- Drives the track belt of a small crawler that works in loose sand.
- Datum: the axle's centre line and the belt's middle.
- Belt: links of 13 mm pitch, hinged in round knuckles of 5.2 mm. The pins of its upper and lower runs lie 18.7 mm above and below the axle.
- Guide horns on the links stand 13.4 mm either side of the middle, and the sprocket runs between them.
- Axle: 10.95 mm in diameter, with a tapped M3 hole across it at the belt's middle. It must be possible to take the axle out sideways.
- Torque: 0.8 N m rated, 1.8 N m at the current limit, in both directions.
- Speed: 10 rpm; the crawler must reach at least 15 mm/s.
- Sand falls into the belt all the time. Surfaces reach 60 °C.
- Yearly need: four.

Nine teeth suit the belt: 13 / (2 sin 20°) gives a pitch radius of 19.0 mm, which matches the height of its runs, and 117 mm a turn gives 19.5 mm/s.

Packed sand would push the links off their seats. The teeth therefore stand in two rows, 4.5 mm wide, at the ends of a 17 mm hub, with open space between and six 5 mm holes through each row. Laser sintering in PA12 makes this in one piece. The seats are 5.6 mm for knuckles of 5.2 mm, and the flanks open at 35 degrees so that links leave freely. At 26 mm wide, the sprocket has 0.4 mm to the horns on each side.

The bore is reamed to 11 mm and slides on the axle; one M3 screw across it carries the torque. At 1.8 N m it presses on each hub wall with about 133 N, or 22 MPa on the thinner, 2 mm one. A flat seats its head.

CAD program (CadQuery, mm):

```python
"""Sprocket."""

import math
import cadquery as cq

LEAD = 0.5  # lead-in chamfers
M3_CLEAR = 3.4
BOSS = 7
PITCH = 13
TEETH = 9
PITCH_R = PITCH / 2 / math.sin(math.pi / TEETH)
SPROCKET_TIP, SEAT_D, FLANK_ANGLE, ROW_W, SPROCKET_W, SPROCKET_HUB = 43, 5.6, 35, 4.5, 26, 17
RELIEF_D, RELIEF_R, HUB_FLAT = 5, 12, 7.5  # holes that let sand out of the sprocket
DRIVE_AXLE_D = 11


def polar(radius, angle):
    return radius * math.cos(math.radians(angle)), radius * math.sin(math.radians(angle))


seat = SEAT_D / 2
touch = cq.Vector(*polar(seat, 90 + FLANK_ANGLE))
far = touch + cq.Vector(*polar(SEAT_D, FLANK_ANGLE))

# the gap between two teeth, with its roller seat at the origin
gap = (
    cq.Workplane("XY")
    .moveTo(touch.x, -touch.y)
    .lineTo(far.x, -far.y)
    .lineTo(far.x + seat, 0)
    .lineTo(far.x, far.y)
    .lineTo(touch.x, touch.y)
    .threePointArc((-seat, 0), (touch.x, -touch.y))
    .close()
    .extrude(ROW_W)
    .translate((PITCH_R, 0, -SPROCKET_W / 2))
)

row = (
    cq.Workplane("XY", origin=(0, 0, -SPROCKET_W / 2))
    .circle(SPROCKET_TIP / 2)
    .polarArray(RELIEF_R, 0, 360, 6)
    .circle(RELIEF_D / 2)
    .extrude(ROW_W)
)
for i in range(TEETH):
    row = row.cut(gap.rotate((0, 0, 0), (0, 0, 1), 180 + i * 360 / TEETH))

# seat of the cross screw
flat = cq.Workplane("XY", origin=(HUB_FLAT, 0, 0)).box(
    SPROCKET_HUB - HUB_FLAT, SPROCKET_HUB, BOSS, centered=(False, True, True)
)
axle = cq.Workplane("XY").circle(DRIVE_AXLE_D / 2).extrude(SPROCKET_W / 2, both=True)
screw = cq.Workplane("YZ", origin=(HUB_FLAT, 0, 0)).circle(M3_CLEAR / 2).extrude(-SPROCKET_HUB)

sprocket = (
    cq.Workplane("XY")
    .circle(SPROCKET_HUB / 2)
    .extrude(SPROCKET_W / 2, both=True)
    .union(row)
    .union(row.translate((0, 0, SPROCKET_W - ROW_W)))
    .cut(flat)
    .cut(axle)
    .faces("<Z or >Z")
    .edges("%CIRCLE")
    .filter(lambda e: abs(e.radius() - DRIVE_AXLE_D / 2) < 1e-4)
    .chamfer(LEAD)
    .cut(screw)
)

result = sprocket
```
